This is the upper half of a clamp that holds an octagonal tube between two hub plates. We need 960 a year.

Datum: the tube's axis. The tube is 30 mm wide and 48 mm high, with 9 mm bevels and corners rounded to 3.5 mm, and is bonded in with a 0.1 mm glue line. The top plate's underside is 27.5 mm above the axis; its M3 x 10 screws come down 11 mm either side through 4 mm of plate. The lower half ends 0.5 mm below the axis and has M3 threads 18 mm either side.

The top plate must come off while the tube stays tight. A hard landing loads this half with up to 1.5 kN, up or down. Neighbouring clamps stand at least 32 mm apart along the tube.

Two separate pairs of screws are the heart of this part: one grips the tube, the other holds the plate.

The grip bolts pass through 3.4 mm holes 18 mm out. Their heads sit on steps 23.5 mm above the axis, so a 3 mm head ends 1 mm under the plate and never touches it. The plate's screws enter M3 threads 11 mm out, where the tube's bevel leaves over 8 mm of metal.

The half is 44 mm wide and 8 mm thick. It stops 0.5 mm above the axis, which leaves a 1 mm gap for the bolts to close on the tube. The seat is 0.1 mm larger than the tube all round, for the glue.

I profile it from 7075-T6 plate. One cut makes outline and seat, then the part is stood on edge for steps and holes. Over the tube 3.4 mm remains.

CAD program (build123d, mm):

```python
"""Tube clamp. The upper half of a clamp. Its bolts sit on steps under the top plate, which comes off while the tubes stay tight."""

import math
from build123d import *

CLEAR = {2: 2.4, 3: 3.4, 4: 4.5, 5: 5.5, 6: 6.6}
GLUE = 0.1
TUBE_W, TUBE_H, TUBE_BEVEL, TUBE_CORNER = 30, 48, 9, 3.5
HUB_GAP = 55
HUB_HALF = HUB_GAP / 2
CLAMP_W, CLAMP_T, CLAMP_GAP, CLAMP_BOLT_Y = 44, 8, 1, 18
CLAMP_STEP_Y, CLAMP_STEP_Z, ROOF_SCREW_Y = 14.5, 23.5, 11


def octagon(grow=0.0):
    """The section of the boom tube, grown all round."""
    with BuildSketch() as s:
        Rectangle(TUBE_W + 2 * grow, TUBE_H + 2 * grow)
        chamfer(s.vertices(), TUBE_BEVEL + grow * (2 - math.sqrt(2)))
        fillet(s.vertices(), TUBE_CORNER + min(grow, GLUE) if grow >= 0 else max(TUBE_CORNER + grow, 2))
    return s.sketch


def clamp_outline():
    """The seat leaves room for the bond line, which glass beads in the epoxy keep while the bolts are drawn up."""
    with BuildSketch() as s:
        with Locations((0, CLAMP_GAP / 2)):
            Rectangle(CLAMP_W, HUB_HALF - CLAMP_GAP / 2, align=(Align.CENTER, Align.MIN))
        add(octagon(GLUE), mode=Mode.SUBTRACT)
    return s.sketch


with BuildPart() as p:
    with BuildSketch(Plane.YZ):
        add(clamp_outline())
        with Locations((CLAMP_STEP_Y + CLAMP_W / 2, CLAMP_STEP_Z), (-CLAMP_STEP_Y - CLAMP_W / 2, CLAMP_STEP_Z)):
            Rectangle(CLAMP_W, HUB_HALF, align=(Align.CENTER, Align.MIN), mode=Mode.SUBTRACT)
    extrude(amount=CLAMP_T / 2, both=True)
    with Locations((0, CLAMP_BOLT_Y, 0), (0, -CLAMP_BOLT_Y, 0)):
        Hole(CLEAR[3] / 2)
    with Locations((0, ROOF_SCREW_Y, 0), (0, -ROOF_SCREW_Y, 0)):
        Hole(1.5)

result = p.part
```
